- Closes the top of a bomb-disposal robot's hull against rain and hosing, and carries everything mounted above. 30 a year; every gram counts.
- Datum: hull middle, x to the rear. All points repeat at -y.
- The hull's frame, 310 wide from x -260 to 286, has an opening with corners (-244, 108), (-148, 108), (-84, 148), (114, 148), (178, 108), (271, 108).
- M4 threaded stops stand 1 mm above it, through a foam seal: (-251, 28), (-251, 76), (-185, 117), (-103, 145), (-43, 148.5), (15, 148.5), (72, 148.5), (133, 145), (184, 117), (264, 117), (277, 45). Those at y 148.5 stand on round lugs of the frame, 17 mm across, which reach into the opening to y 140.
- Two rails at y ±102, with M4 screws at x ±80 and ±240 reaching 6 mm down. The arm pulls them up with 0.8 kN in all near x = 0.
- Screw-in sockets with fine threads: M16x1 at (-67, 137) and (-18, 137), M12x1 at (99, 137); one more M12x1 at (263, -97) only.
- A 30 mm cable way at (76, 0).

Threads for rails and sockets want thickness, and so do the ribs that carry the arm's pull across the lid; the rest only has to keep water out. A 6 mm plate of 6061-T6 gives the threads 6 mm, and pockets 4 mm deep from below leave a 2 mm skin between the ribs. They cover about 0.09 m², so they save nearly 1 kg.

Each rail takes 400 N of the pull, 46.5 mm inside the edge screws, which bends the lid with 18.6 N·m. Even if the 8 mm rib at x -80 bears half of that without help from the skin, it sees 9300 / 48 = 194 MPa, and the plate yields at 276.

Between the rails, the pockets stop at y ±93, which leaves 7 mm of full metal beside the rails' threads. Full thickness also stays round every socket and the cable way. Pocketing from below keeps the top flat, so no water stands in it.

The outline is laser-cut and follows the opening with a margin for the seal. It steps in from 310 to 248 mm wide at both ends.

All 22 screws are countersunk, so their heads lie flush. They pull the plate down on the metal stops, which set the seal's squeeze whatever the torque. The threads of the stops and of the rails run through into the hull, so all these screws are set with a compound that seals. Powder coating protects the outside.

CAD program (CadQuery, mm):

```python
"""Deck."""

import cadquery as cq

RIM_Z = 149
FRAME_T = 4
GASKET_T = 1
DECK_Z = 160
DECK_T = DECK_Z - RIM_Z - FRAME_T - GASKET_T
DECK_HALF = [(-258, 124, 6), (-152, 124, 10), (-100, 155, 10), (130, 155, 10), (182, 124, 10), (284, 124, 6)]
DECK_LUGS = [(x, s * 148.5) for x in (-43, 15, 72) for s in (-1, 1)]
DECK_SCREWS = [(x, s * y) for x, y in ((-251, 28), (-251, 76), (-185, 117), (-103, 145), (133, 145), (184, 117), (264, 117), (277, 45)) for s in (-1, 1)] + DECK_LUGS
WING_Y, PLUG_X, SPARE_X, ANTENNA_X, PAYLOAD_AT = 137, -67, -18, 99, (263, -97)
RAIL_Y = 102
RAIL_SCREWS = [k * 80.08 for k in (-3, -1, 1, 3)]
RAIL_PITCH = 10.01
BOX_X = 14.5 * RAIL_PITCH
DUCT_AT, DUCT_D = (BOX_X - 69, 0), 30  # cable way from hull to rear box
CLEAR = {2: 2.4, 3: 3.4, 4: 4.5, 5: 5.5, 6: 6.6, 8: 9}


def both_sides(half):
    """An outline that is symmetric about the first axis, from its upper half."""
    return [*half, *((p[0], -p[1], *p[2:]) for p in reversed(half) if p[1])]


def outline(points, height):
    """A polygonal plate; the third number at a corner is its radius."""
    plate = cq.Workplane("XY").polyline([p[:2] for p in points]).close().extrude(height)
    for x, y, r in points:
        plate = plate.edges("|Z").edges(cq.selectors.NearestToPointSelector((x, y, height / 2))).fillet(r)
    return plate


def oblong(x0, x1, y0, y1, r, height):
    return (
        cq.Workplane("XY")
        .box(x1 - x0, y1 - y0, height, centered=False)
        .edges("|Z")
        .fillet(r)
        .translate((x0, y0, 0))
    )


DECK_SOCKETS = [(x, s * WING_Y) for x in (PLUG_X, SPARE_X) for s in (-1, 1)]
SMALL_SOCKETS = [(ANTENNA_X, -WING_Y), (ANTENNA_X, WING_Y), PAYLOAD_AT]


def make_deck():
    deck = outline(both_sides(DECK_HALF), DECK_T)
    for x0, x1, y0, y1 in ((-240, -84, -93, 93), (-76, 54, -93, 93), (98, 252, -93, 93), (-4, 88, -138, -112), (-4, 88, 112, 138), (62, 90, -93, -24), (62, 90, 24, 93)):  # pockets between ribs
        deck = deck.cut(oblong(x0, x1, y0, y1, 11, DECK_T - 2))
    return (
        deck.faces(">Z")
        .workplane(origin=(0, 0, DECK_T))
        .pushPoints(DECK_SCREWS)
        .cskHole(CLEAR[4], 2.24 * 4, 90)  # for ISO 10642 heads
        .pushPoints([(x, s * RAIL_Y) for x in RAIL_SCREWS for s in (-1, 1)])
        .hole(4)
        .pushPoints(DECK_SOCKETS)
        .hole(16)
        .pushPoints(SMALL_SOCKETS)
        .hole(12)
        .pushPoints([DUCT_AT])
        .hole(DUCT_D)
    )


result = make_deck()
```
